Under the end of each arm of a drone hangs a motor, carried by four upright posts. The arm is a thin tube, so two of these pieces, 46 mm apart, pass the posts' load into it.

Datum: the tube's axis, mm.

- Tube: 60 outside, 1 mm wall. It must stay round.
- Two posts, 10 in diameter, stand 37 to either side. Their flat tops lie 36 below the axis.
- Each post is held by an M4 x 20 screw from above, head 7 across; the post is tapped 10 deep. A straight key must reach it past the tube.
- A 3 mm pin, 8 long, enters from straight below and sets the angle.
- Each post pushes up with 49 N at peak lift. The propeller's rocking adds about ±460 N, 150 times a second.

600 a year.

A clamp on a 1 mm tube would dent it, so I bond a closed ring round it. The bore is 60.2 for a 0.1 glue line, and the ring is 20 long with 2.9 mm of wall. A chamfer at one end keeps the glue from being scraped off as it slides on.

Its foot is flat, 36 below the axis and 84 wide, with an ear over each post. The posts bear on the ears from below, so lift passes by pressure. The outside radius is 33, and a screw head 37 out reaches in to 33.5, so head and key just pass.

The ears are 11 high, which leaves 9 mm of screw in the post. Where an ear leaves the ring, about 509 N x 15.5 mm / 403 mm³ = 20 MPa alternates, modest for 6061-T6. A 5.5 mm fillet eases that corner. Outline, foot and bore are milled in one set-up, so the foot is parallel to the tube.

The foot is weakest under the bore, where it is 5.9 thick and the pin's hole leaves 16.9 of its 20 mm. When both posts push together and the tube takes the load at its sides, 30 out, about 509 N x 7 mm / 98 mm³ = 36 MPa alternates there. Smooth 6061-T6 bears about 97 MPa for 500 million cycles, and the hole's edge roughly doubles the stress, to some 73 MPa. That sets the ring's length: one 10 long would see 89 MPa, or some 178 at the hole's edge, and be too weak. The extra length costs about 36 g.

The model, in build123d:

```python
"""Tube ring. Keeps the thin tube round and spreads the load of two motor posts over it. It slides on chamfer first, and a pin clocks it."""

from build123d import *

GLUE = 0.1  # bond line
LEAD = 0.5  # lead-in chamfer
M4_CLEAR = 4.5
PIN_L = 8
PIN_HOLE = 3.1
TUBE_D = 60
CLAMP_BORE = TUBE_D + 2 * GLUE
MOTOR_POST_Y = 37
MOTOR_POST_D = 10
TUBE_RING_R, TUBE_RING_L, TUBE_RING_FOOT, TUBE_RING_EAR, TUBE_RING_BLEND = 33, 20, -36, 11, 5.5  # two are bonded round the arm tube; the foot under the bore needs the length


def tube_ring_outline():
    """End view: a ring round the tube, on a flat foot with an ear on each side."""
    with BuildSketch() as outline:
        Circle(TUBE_RING_R)
        with Locations((0, TUBE_RING_FOOT)):
            Rectangle(2 * MOTOR_POST_Y + MOTOR_POST_D, TUBE_RING_EAR, align=(Align.CENTER, Align.MIN))
        fillet([v for v in outline.vertices() if abs(v.X) < TUBE_RING_R and v.Y < 0], TUBE_RING_BLEND)
    return outline.sketch


with BuildPart() as ring:
    extrude(tube_ring_outline(), amount=TUBE_RING_L / 2, both=True)
    with Locations((0, 0, TUBE_RING_L / 2)):
        CounterSinkHole(CLAMP_BORE / 2, CLAMP_BORE / 2 + LEAD, counter_sink_angle=90)
    with Locations(Plane.XZ.offset(-TUBE_RING_FOOT)):
        Hole(PIN_HOLE / 2, PIN_L)
        with GridLocations(2 * MOTOR_POST_Y, 0, 2, 1):
            Hole(M4_CLEAR / 2)

result = ring.part
```
